A rope sheave turns inside the end of a 60 mm square boom tube with 4 mm walls, and this part is what it turns on. The sheave has a PTFE-lined bush, 25 mm bore and 25 mm long, in the middle of a 50 mm hub.

An M16 bolt crosses the tube and holds your part. Its head bears on the right wall, which has a 16.5 mm hole; its nut and 30 mm washer are on the left, where the wall has a 25.5 mm hole. The nut is tightened to 80 N·m. That must not draw the walls together, because the hub has only 1 mm of room at each side.

The sheave loads it with up to 4.3 kN. Rain and salt reach it, and the bush needs a smooth, rust-free surface. 1,000 a year.

The bolt should clamp this part and one wall, never the whole tube. So it is a sleeve that passes through the left wall's hole and butts against the inside of the right wall. That distance is 56 mm. At 57 mm long the sleeve stands 1 mm proud on the left, and the washer presses on it, not on the wall.

Stainless steel 304 resists rust without a coating that the bush would wear through, though salt can pit it in time. It is turned, then ground to 24.96 mm for the 25 mm bush. The 16.5 mm bore clears the bolt, and the ends are chamfered 1 mm.

Between the walls the 4.3 kN gives about 47 N·m of bending. On 1.2 cm³ that is 38 MPa, even without the bolt's help.

CAD program (CadQuery, mm):

```python
"""Tip axle."""

import cadquery as cq

BOLT_HOLE = 16.5
INNER, BOOM_WALL = 60, 4
AXLE_D = 24.96
AXLE_PROUD = 1
TIP_AXLE_L = INNER - BOOM_WALL + AXLE_PROUD
d = AXLE_D
length = TIP_AXLE_L

result = (
    cq.Workplane("XY")
    .circle(d / 2)
    .extrude(length)
    .edges("%CIRCLE")
    .chamfer(1)
    .faces(">Z")
    .workplane()
    .hole(BOLT_HOLE)
)
```
